Needed: 1,200 pistons a year for a gripper's short-stroke air cylinder with opening springs, at up to 6.5 bar. Datum: middle of the rod-side face, piston lowered, z up, mm.

- Cylinder: 50x38, corners R17; the rod alone guides the piston. Stroke 12.5. The cover's face, at z 20, stops it; its opening is 46x37.4, with 34 of height over the raised datum.
- Rod bearing: a fixed Ø19 boss with a Ø13 bore stands up to z 13.5 and is the lower stop.
- Rod: Ø12.94, ends at z 16.5, with two flats 10.94 apart over its last 3.3; M6 thread in its end. Air must not leak past this joint.
- Springs: Ø36 outside with Ø29.2 inside, standing on z 7.5; Ø28 with Ø22.8 inside, on z 9.5. Together 490 N at most.
- Seal: four-lobed ring, 2.62 section.
- Two Ø4x3 magnets for switches at x ±3 on the -y side.

The boss stands where a flat piston would be, so the middle becomes a hollow hub that drops over it. The stroke then needs no extra height. The hollow is 19.6 mm wide, 0.3 mm off the boss all round, and its end is the lower stop.

The hub is 22.2 mm outside, which centres the inner spring. Its 1.3 mm wall carries at most 0.65 x 1,652 + 490 = 1,564 N, or about 18 MPa. A 28.8 mm collar centres the outer spring.

It is milled from 7075-T6 and hard anodised: light, and hard enough under the springs. Lands, seal groove and rod pocket are cut in one set-up, so they stay true to each other. The lands stand 0.25 mm off the wall, since the rod guides.

The pocket's flats, 11 mm apart, keep the oval in line. A ring seat above the rod's end seals that joint. A 3 mm recess underneath spreads the air, and two blind holes take the magnets.

The part in build123d (millimetres):

```python
"""Piston. Origin in the middle of the rod side."""

from build123d import *

LEAD = 0.3
WIDTH = 50
STEP_Z = 48.5
PISTON_STROKE = 12.5
WEDGE_Z = 3
ROD_BORE, ROD_TOP, ROD_LEAD = 13, 42, 0.5
PILOT_W, PILOT_R = 11, 2.5  # two flats on the rod's end clock the oval piston
BORE_L = 50
BORE_W = 38
BORE_R = 17
BOSS_D, BOSS_Z = 19, 42  # the rod bears on a long land on each side of its seal, which takes the side force when one finger grips first
PISTON_H, PISTON_PLAY = 7.5, 0.25  # the rod carries the piston, and only the seal touches the wall
PISTON_Z = STEP_Z - PISTON_STROKE - PISTON_H
RECESS_L, RECESS_W, RECESS_DEPTH = 34, 22, 3
CUP_D, CUP_DEPTH = BOSS_D + 0.6, BOSS_Z - PISTON_Z  # the hollow hub passes over the boss
PILOT_DEPTH = WEDGE_Z + ROD_TOP - PISTON_Z
HUB_D = 22.2
HUB_TOP = 23
PISTON_HOLE_D = 6.4
COLLAR_D, COLLAR_H = 28.8, 2  # the collar centres the outer spring and seats the inner one, which the hub centres
QUAD_GLAND = 2.25
QUAD_GROOVE_W = 3.2
QUAD_Z = 4.6
CENTRE_SEAT_D = 10
CENTRE_SEAT_DEPTH = 1.2
MAGNET_D, MAGNET_H, MAGNET_Y, MAGNET_GAP = 4, 3, -13.8, 0.2
SLOT_X = 3
SLOT_D = 4.2
SLOT_DEPTH = 4.1
SLOT_Y = SLOT_DEPTH - SLOT_D / 2 - WIDTH / 2
SIDES = (1, -1)
SLOTS = [(i * SLOT_X, SLOT_Y) for i in SIDES]
ON = (Align.CENTER, Align.CENTER, Align.MIN)
UNDER = (Align.CENTER, Align.CENTER, Align.MAX)


def from_below(points, z):
    return Locations(*[Pos(x, y, z) * Rot(180, 0, 0) for x, y in points])


def bore(d, depth, lead=0):
    """A flat-bottomed hole at each current location, with a 45 degree lead-in."""
    Cylinder(d / 2, depth, align=UNDER, mode=Mode.SUBTRACT)
    if lead:
        Cone(d / 2, d / 2 + lead, lead, align=UNDER, mode=Mode.SUBTRACT)


def oval(grow=0):
    """Length, width and corner radius of an outline parallel to the cylinder bore."""
    return BORE_L + 2 * grow, BORE_W + 2 * grow, BORE_R + grow


with BuildPart() as piston:
    with BuildSketch():
        RectangleRounded(*oval(-PISTON_PLAY))
    extrude(amount=PISTON_H)
    chamfer(piston.edges().filter_by(Plane.XY), LEAD)
    with BuildSketch(Plane.XY.offset(QUAD_Z)):
        RectangleRounded(*oval())
        RectangleRounded(*oval(-QUAD_GLAND), mode=Mode.SUBTRACT)
    extrude(amount=QUAD_GROOVE_W / 2, both=True, mode=Mode.SUBTRACT)
    with Locations((0, 0, PISTON_H)):
        Cylinder(COLLAR_D / 2, COLLAR_H, align=ON)
        chamfer(piston.edges().sort_by(Axis.Z)[-1], LEAD)
        Cylinder(HUB_D / 2, HUB_TOP - PISTON_H, align=ON)
    chamfer(piston.edges().sort_by(Axis.Z)[-1], ROD_LEAD)
    with BuildSketch():
        SlotOverall(RECESS_L, RECESS_W)
    extrude(amount=RECESS_DEPTH, mode=Mode.SUBTRACT)
    with from_below([(0, 0)], RECESS_DEPTH):
        bore(CUP_D, CUP_DEPTH - RECESS_DEPTH, ROD_LEAD)
        bore(PISTON_HOLE_D, HUB_TOP)
    with BuildSketch(Plane.XY.offset(CUP_DEPTH)):
        RectangleRounded(ROD_BORE, PILOT_W, PILOT_R)
    extrude(amount=PILOT_DEPTH - CUP_DEPTH, mode=Mode.SUBTRACT)
    chamfer(piston.edges(Select.LAST).group_by(Axis.Z)[0], LEAD)
    with from_below([(0, 0)], PILOT_DEPTH):
        bore(CENTRE_SEAT_D, CENTRE_SEAT_DEPTH)
    with from_below([(x, MAGNET_Y) for x, _ in SLOTS], 0):
        bore(MAGNET_D + MAGNET_GAP, MAGNET_H + MAGNET_GAP)

result = piston.part
```
